This arm of a folding drone carries a motor and a foot. The same piece serves rear left and front right: 200,000 a year. Datum: fold axis, a outward, b sideways, z from the knuckle's mid-height; mm.

- Pivot: 4.4 journal between pads 9.1 apart.
- Stop when open: a face at a -0.7, beyond b 10.1, z ±2.5.
- Spring: a 60° V nose pressing with 2.5 N at 122° from the arm. It must click open, and folded by 115° or 135°.
- Motor: centre (53.4, 2.5), seat z 2.9, three M1.6 screws on a 9 circle, bell 18.3 across.
- Foot: enters from below; two hooks, 3 wide, at radius 6.6 to 7.6, catch at z 2.9. Its top, at z -3.4, passes on the landing load and carries a light board, 12.4 across and 0.8 thick, which the arm keeps down.
- Wires: three of 0.9 and two of 0.5, from motor and foot past the pivot, at any fold.
- A strip closes the underside, with screws at (10, 0.3) and (30, 0.9).
- Loads: 0.9 N thrust, 8.4 N·mm motor torque, 70 N at the foot in a hard landing.

Wires inside and a hard landing outside call for a hollow section. The arm is an ABS channel, injection moulded and open downward, 1.1 mm thick. It tapers from 16.1 × 8.6 mm at the root to 9 × 6 mm at a 40. Closed by its strip, it sees 70 N × 33 mm / 80 mm³ = 29 MPa at mid-length. Seven pairs of ribs inside key the strip, so that both bend together.

The knuckle is 13.2 mm across. Its inner sleeve, 6.6 mm outside, runs on the journal with a 4.6 mm bore. The wires wrap round this sleeve and leave through a window wide enough for the full fold.

Three grooves 0.75 mm deep take the spring: open, 115° and 135°. That lets one piece serve two corners. A lug beside the root meets the stop.

The motor sits on a 1.2 mm web in a 19.2 mm pod, which has holes for screws, leads and the foot's hooks.

CAD program (CadQuery, mm):

```python
"""Arm A, built about its fold axis: x is the brief's a and y its b, but the knuckle's mid-height, the brief's z 0, lies at z 19.5 here."""

import math
import cadquery as cq

ROTOR_PITCH = 180
ARM_ANGLE = 35
SEAM_Z = 19.5  # where the upper and lower shells meet
DRAFT, BOSS_DRAFT, LEAD_IN = 1, 0.7, 0.3
PIVOT_ALONG, PIVOT_ASIDE = 56.5, -2.5  # the fold axis on the arm's line; aside is positive away from the waist
FRONT_FOLD, REAR_FOLD = 115, 135
COS = math.cos(math.radians(ARM_ANGLE))
PILOT_D = 1.3
BOSS_D = 3.6
KNUCKLE_R, KNUCKLE_HALF = 6.6, 4.45
JOURNAL_D = 4.4
JOURNAL_PLAY = 0.2
LUG_A, LUG_HALF = -0.7, 2.5
ROOT_B, ROOT_HALF = (-6.3, 9.8), 4.3  # the beam's sides and half depth at the knuckle
NECK_A, NECK_HALF_W, NECK_HALF = 40, 4.5, 3
MOTOR_A, MOTOR_B = ROTOR_PITCH / 2 / COS - PIVOT_ALONG, -PIVOT_ASIDE
DETENT_ANGLE = 122


def peg(at, root, tip, d, draft=DRAFT):
    """A round boss or core pin from its root height to its tip height, d across at the tip."""
    way = math.copysign(1, tip - root)
    length = abs(tip - root)
    return cq.Solid.makeCone(d / 2 + length * math.tan(math.radians(draft)), d / 2, length, cq.Vector(*at, root), cq.Vector(0, 0, way))


def lead_in(at, mouth, inward, d):
    """The chamfer at the mouth of a hole of d that runs up (1) or down (-1)."""
    return peg(at, mouth - inward * 0.05, mouth + inward * (LEAD_IN + 0.05), d - 0.1, 45)


def loft(sections):
    """A ruled solid through closed polygons."""
    return cq.Solid.makeLoft([cq.Wire.makePolygon([cq.Vector(*p) for p in points], close=True) for points in sections], True)


def pad(x, y, root, tip, draft=DRAFT):
    """A rib from its root height to its tip height, where it spans x and y."""
    grow = abs(tip - root) * math.tan(math.radians(draft))
    (x0, x1), (y0, y1) = sorted(x), sorted(y)
    return loft([[(x0 - g, y0 - g, z), (x1 + g, y0 - g, z), (x1 + g, y1 + g, z), (x0 - g, y1 + g, z)] for g, z in ((grow, root), (0, tip))])


def turned(radius, angle):
    return radius * math.cos(math.radians(angle)), radius * math.sin(math.radians(angle))


def pilot(at, mouth, end):
    return peg(at, mouth, end, PILOT_D - 0.04, BOSS_DRAFT)


def bodies(*solids):
    """Several solids on one workplane, to add or cut together."""
    return cq.Workplane().newObject(solids)


POD_R, POD_Z, POD_WEB_Z = 9.6, (15, 25.4), (21.2, 22.4)
ARM_WALL, KNUCKLE_WALL = 1.1, 1.9
FLARE = [(2, 0.05, 0.2), (3.3, 0.25, 0.9), (4.3, 0.6, 2), (5.3, 1.15, 2.5), (6.3, 1.7, 2.6)]  # into the pod: past the neck, wider, higher
LUG_B, LUG_L = 11.4, 19
SLEEVE_D, WINDOW_Z = 6.6, 20  # the wires wrap round the sleeve, under the knuckle's rim
WINDOW = (80, 155 + REAR_FOLD)  # their window ends beyond their lane even when the arm is folded, and so shows in the slot that the drone's body has for the arm
GROOVE_DEPTH, GROOVE_ANGLE = 0.75, 60
STRIP_SCREWS = [((10, 0.3), 17, 5), ((30, 0.9), 17.4, 4)]
KEYS, KEY_L, KEY_W = (4.5, 15, 18.5, 25.5, 35, 38.5, 42), 1.2, 1  # ribs that are tight in the strip's notches, so that arm and strip bend as one box
MOTOR_HOLES_D, MOTOR_CLEAR_D = 9, 1.8
LEAD_SLOT, LEAD_SLOT_R = (2.8, 7), 6  # passes the motor's plug
HOOK_R = 6.6
HOOK_T = 1
HOOK_W = 3
LIGHT_Z = 16.1
LIGHT_T = 0.8
MOTOR = (MOTOR_A, MOTOR_B)


def beam_at(a):
    """The beam's two sides and its half depth at a."""
    t = (a - LUG_A) / (NECK_A - LUG_A)
    return [root + (neck - root) * t for root, neck in zip((*ROOT_B, ROOT_HALF), (MOTOR_B - NECK_HALF_W, MOTOR_B + NECK_HALF_W, NECK_HALF))]


def beam_section(a, b0, b1, low, high, radii, lean=0.02):
    """A rounded section across the arm, widest at the seam."""
    up, down = lean * (high - SEAM_Z), lean * (SEAM_Z - low)
    points = [(b1, SEAM_Z), (b1 - up, high), (b0 + up, high), (b0, SEAM_Z), (b0 + down, low), (b1 - down, low)]
    wire = cq.Wire.makePolygon([cq.Vector(a, b, z) for b, z in points], close=True)
    wire = wire.fillet2D(radii[0], sorted(wire.Vertices(), key=lambda v: v.Z)[-2:])
    return wire.fillet2D(radii[1], sorted(wire.Vertices(), key=lambda v: v.Z)[:2])


def channel_top(a):
    return min(SEAM_Z + beam_at(a)[2] - ARM_WALL, 22.5)


def channel():
    """The wire way under the beam."""
    sections = []
    for a, lean in ((LUG_A + ARM_WALL, -0.01), (MOTOR_A - POD_R + 3, 0.01)):
        b0, b1, _ = beam_at(a)
        b0, b1, top = b0 + ARM_WALL, b1 - ARM_WALL, channel_top(a)
        sections.append([(a + lean * (top - z), b, z) for b, z in ((b0 - 0.1, 13), (b1 + 0.1, 13), (b1, top - 0.7), (b1 - 0.7, top), (b0 + 0.7, top), (b0, top - 0.7))])
    return loft(sections)


def wire_window():
    return (
        cq.Workplane(origin=(0, 0, 13))
        .polyline([(0, 0), (8.4 / math.tan(math.radians(WINDOW[0])), 8.4), (-8, 8.4), (-12, 0), (-6, -10), turned(11, WINDOW[1] + 6)])
        .close()
        .extrude(WINDOW_Z - 13, taper=0.7)
    )


def strip_under(a):
    return SEAM_Z - beam_at(a)[2] + 0.05


def keys():
    """The ribs on both side walls."""
    spans = [(a, beam_at(a)[k] + way * 0.5, beam_at(a)[k] + way * (ARM_WALL + KEY_W)) for a in KEYS for k, way in ((0, 1), (1, -1))]
    return [pad((a - KEY_L / 2, a + KEY_L / 2), b, channel_top(a) + 0.2, strip_under(a) + 0.1, 0.5) for a, *b in spans]


def turned_part(points):
    """A body of revolution about z through (radius, height) points."""
    return cq.Workplane("XZ").polyline(points).close().revolve(360, (0, 0, 0), (0, 1, 0))


def round_motor(radius, *angles):
    return [(MOTOR_A + x, MOTOR_B + y) for x, y in (turned(radius, angle) for angle in angles)]


def groove_half(height):
    return 0.1 + height * math.tan(math.radians(GROOVE_ANGLE / 2))


def groove(angle):
    """A detent groove's cutter, which widens away from the seam."""
    reach = KNUCKLE_HALF + 1
    wide = reach * math.tan(math.radians(0.6))
    bottom = KNUCKLE_R - GROOVE_DEPTH
    sections = []
    for z, grow in ((SEAM_Z - reach, wide), (SEAM_Z, 0), (SEAM_Z + reach, wide)):
        x0, x1 = -grow, 1.2 + grow
        h0, h1 = (groove_half(x) + grow / math.cos(math.radians(GROOVE_ANGLE / 2)) for x in (x0, x1))
        sections.append([(bottom + x0, -h0, z), (bottom + x1, -h1, z), (bottom + x1, h1, z), (bottom + x0, h0, z)])
    return loft(sections).rotate(cq.Vector(0, 0, 0), cq.Vector(0, 0, 1), angle)


low, high = SEAM_Z - KNUCKLE_HALF, SEAM_Z + KNUCKLE_HALF
neck, bore, inner = beam_at(NECK_A), (JOURNAL_D + JOURNAL_PLAY) / 2, POD_R - ARM_WALL
sections = [beam_section(LUG_A, *ROOT_B, SEAM_Z - ROOT_HALF, SEAM_Z + ROOT_HALF, (2.2, 0.9))]
sections += [
    beam_section(NECK_A + past, neck[0] - wide, neck[1] + wide, SEAM_Z - NECK_HALF - up * 0.45, SEAM_Z + NECK_HALF + up, (1.8 + up, 0.9 + up))
    for past, wide, up in [(0, 0, 0), *FLARE]
]
arm = cq.Workplane(obj=cq.Solid.makeLoft(sections, True))

# Lug that stops the open arm
lug = (
    cq.Workplane(origin=(0, 0, SEAM_Z))
    .polyline([(LUG_A, ROOT_B[1] - 0.8), (LUG_L, beam_at(LUG_L)[1] - 0.8), (LUG_L, beam_at(LUG_L)[1] - 0.2), (5, LUG_B), (LUG_A, LUG_B)])
    .close()
    .extrude(LUG_HALF - 0.1, both=True)
)
root_draft = (  # draft on the root face
    cq.Workplane("XZ")
    .polyline([(LUG_A + 0.01, SEAM_Z), (LUG_A + 0.07, high + 1), (LUG_A - 1, high + 1), (LUG_A - 1, low - 1), (LUG_A + 0.07, low - 1)])
    .close()
    .extrude(LUG_B + 1, both=True)
)
arm = arm.union(lug).cut(root_draft)

knuckle = (
    turned_part([(0, low), (KNUCKLE_R - 0.08, low), (KNUCKLE_R, SEAM_Z), (KNUCKLE_R - 0.08, high), (0, high)])
    .edges("<Z").fillet(0.5)
    .edges(">Z").fillet(0.9)
)
pod = (
    turned_part([(0, POD_Z[0]), (POD_R - 0.09, POD_Z[0]), (POD_R, SEAM_Z), (POD_R - 0.1, POD_Z[1]), (0, POD_Z[1])])
    .edges("<Z").fillet(0.7)
    .translate((*MOTOR, 0))
)
arm = arm.union(knuckle).union(pod)

# Hollow from below
arm = arm.cut(bodies(
    channel(),
    wire_window().val(),
    peg((0, 0), 13, high - 1.2, 2 * (KNUCKLE_R - KNUCKLE_WALL), BOSS_DRAFT),
    peg(MOTOR, 13, POD_WEB_Z[0], 2 * inner - 0.1, BOSS_DRAFT),
))
arm = arm.cut(bodies(peg(MOTOR, POD_Z[1] + 1, POD_WEB_Z[1], 2 * inner - 0.1)))
arm = arm.union(bodies(
    peg((0, 0), high - 0.6, low + ARM_WALL + 0.05, SLEEVE_D, BOSS_DRAFT),
    *(peg(at, channel_top(at[0]) + 0.3, seat + 1, BOSS_D) for at, seat, _ in STRIP_SCREWS),
    *keys(),
))
# A round post ends the wall at the wires' window
arm = arm.union(bodies(peg(turned(KNUCKLE_R - KNUCKLE_WALL / 2 - 0.1, WINDOW[1] + 6), WINDOW_Z + 0.3, low + 0.2, KNUCKLE_WALL - 0.3, BOSS_DRAFT)))
# Two pegs that keep the light board down, and four seats that take the foot's landing load
arm = arm.union(bodies(*(peg(at, POD_WEB_Z[0] + 0.5, LIGHT_Z + LIGHT_T + 0.15, 1.4) for at in round_motor(5.3, 62, -62))))
arm = arm.union(bodies(*(peg(at, POD_WEB_Z[0] + 0.5, LIGHT_Z, 1.8) for at in round_motor(inner - 0.5, 38, -38, 122, -122))))
arm = arm.cut(bodies(
    peg((0, 0), high + 1, SEAM_Z, 2 * bore - 0.08, BOSS_DRAFT),
    peg((0, 0), 13, SEAM_Z, 2 * bore - 0.08, BOSS_DRAFT),
    *(pilot(at, seat, seat + length + 0.5) for at, seat, length in STRIP_SCREWS),
))
arm = arm.cut(bodies(lead_in((0, 0), high, -1, 2 * bore), lead_in((0, 0), low + ARM_WALL + 0.05, 1, 2 * bore)))

# The web's holes for the shaft, motor screws, leads and the foot's hooks
hook_at = HOOK_R + HOOK_T + 0.05 - 1.7 / 2
web_holes = (
    cq.Workplane(origin=(*MOTOR, POD_WEB_Z[0] - 0.2))
    .circle(2.1)
    .polarArray(MOTOR_HOLES_D / 2, 0, 360, 3)
    .circle(MOTOR_CLEAR_D / 2)
    .pushPoints([(0, hook_at), (0, -hook_at)])
    .rect(HOOK_W + 0.4, 1.7)
    .extrude(2)
)
lead_slot = (
    cq.Workplane(origin=(MOTOR_A - LEAD_SLOT_R, MOTOR_B, POD_WEB_Z[0] - 0.2))
    .rect(*LEAD_SLOT)
    .extrude(2)
    .edges("|Z").fillet(0.8)
)
arm = arm.cut(web_holes).cut(lead_slot)

# Detent grooves: open, and folded as a front or a rear arm
arm = arm.cut(bodies(*(groove(DETENT_ANGLE + fold) for fold in (0, FRONT_FOLD, REAR_FOLD))))

result = arm
```
